Close the wiring bay's left side, seen from the heater's front, and the gap up to the barrel. Measure forward from the bay's rear end and up from the flat tank top.

- Saddles at both ends, 91 mm high, have flanges facing outward, 161.2 mm from the heater's middle plane. Their 3.2 mm pilots for 4.2 mm tapping screws lie 9 and 337 mm forward, 16 and 78 mm up. The bay is 346 mm long.
- The barrel is 236 mm across; its axis is 143 mm up, in the middle plane.
- A mains outlet snaps into a 24 mm square hole, 50 mm forward and 43 mm up, in sheet up to 1 mm thick. An M4 screw 26 mm above its centre holds its flap.
- A drawer 90 mm wide and 40 mm high slides out along the tank top, centred 190 mm forward. Its own housing shuts it off from the wiring.
- The cover's earth wire is fastened to an M4 x 8 weld stud on its inner face, 70 mm forward and 15 mm up.

Plugs are pushed in by hand. 40,000 a year.

A single folded sheet can do both jobs. I use 0.8 mm DC01, which the outlet's catches accept, made in a progressive die and powder coated.

The face is 346 mm long and starts 0.3 mm above the tank. Its top edge bends inward into a lip with a 51 mm flat, which ends about 2 mm short of the barrel. The lip closes the bay from above and stiffens the face against a hand pushing in a plug. The bend's inner radius is one sheet thickness.

The drawer's opening is 93 mm wide and reaches 41.5 mm above the tank, which leaves 1.5 mm at the sides and top. It runs out through the bottom edge, because the drawer slides on the tank itself. About 51 mm of sheet remains above it.

Four 5 mm holes give the 4.2 mm screws 0.4 mm all round to meet their pilots.

Those screws bear on paint, so they can't be relied on to earth the cover. The earth stud does that: it is welded to the bare sheet, without a hole, and masked when the cover is coated. It is a bought part and isn't in the model.

The model, in OpenSCAD:

```openscad
/*
Left cover.

x points forward, with the bay's rear end at x = 40; y points up, with the tank top at y = 285;
z points outward from the face's inner side. The constants count x the other way, so it changes sign below.
*/

$fn = 96;

SHEET = 0.8;
CLEAR = 5;
CLEAR_M4 = 4.5;
TOP_Z = 285;
BAY_X = [-386, -40];
BAY_H = 94;
COVER_LIP = 51;
EAR_HOLE = 9;
COVER_SCREWS = [16, 78];
OUTLET_AT = [-90, 328];
OUTLET_CUT = 24;
FLAP_UP = 26;
DRAWER_X = -230;
DRAWER_W = 90;
DRAWER_H = 40;
eps = 0.01;

COVER_HOLES = [for (x = [BAY_X[0] + EAR_HOLE, BAY_X[1] - EAR_HOLE], z = COVER_SCREWS) [x, TOP_Z + z]];
side = 1;
rounds = [[OUTLET_AT[0], OUTLET_AT[1] + FLAP_UP, CLEAR_M4]];
windows = [
    [OUTLET_AT[0], OUTLET_AT[1], OUTLET_CUT, OUTLET_CUT],
    [DRAWER_X, TOP_Z, DRAWER_W + 3, 2 * (DRAWER_H + 1.5)]
];

top = TOP_Z + BAY_H - 2 * SHEET;
middle = -side * (BAY_X[0] + BAY_X[1]) / 2;
long = BAY_X[1] - BAY_X[0];

function bend(r, angles) = [for (a = angles) [top + r * cos(a), -SHEET + r * sin(a)]];

// Face, bend and lip as one folded section
module section() {
    polygon(concat(
        [[TOP_Z + 0.3, 0]],
        bend(SHEET, [90:-3.75:0]),
        [[top + SHEET, -SHEET - COVER_LIP], [top + 2 * SHEET, -SHEET - COVER_LIP]],
        bend(2 * SHEET, [0:3.75:90]),
        [[TOP_Z + 0.3, SHEET]]
    ));
}

// Waste outside a rounded corner at the origin, through one sheet
module corner(r) {
    translate([0, 0, -eps])
        linear_extrude(SHEET + 2 * eps)
            difference() {
                translate([-eps, -eps]) square(r + eps);
                translate([r, r]) circle(r);
            }
}

module cover() {
    difference() {
        translate([middle, 0, 0])
            rotate([90, 0, 90])
                linear_extrude(long, center = true) section();

        // Rounded free corners of the face and the lip
        translate([middle, 0, 0])
            for (end = [0, 1])
                mirror([end, 0, 0]) {
                    translate([-long / 2, TOP_Z + 0.3, 0]) corner(2);
                    translate([-long / 2, top + 2 * SHEET, -SHEET - COVER_LIP])
                        rotate([90, 0, 0]) corner(2);
                }

        translate([0, 0, -eps])
            linear_extrude(SHEET + 2 * eps) {
                for (h = concat(rounds, [for (at = COVER_HOLES) [at[0], at[1], CLEAR]]))
                    translate([-side * h[0], h[1]]) circle(d = h[2]);

                for (w = windows)
                    translate([-side * w[0], w[1]])
                        offset(r = 0.4) offset(delta = -0.4)
                            square([w[2], w[3]], center = true);
            }
    }
}

cover();
```
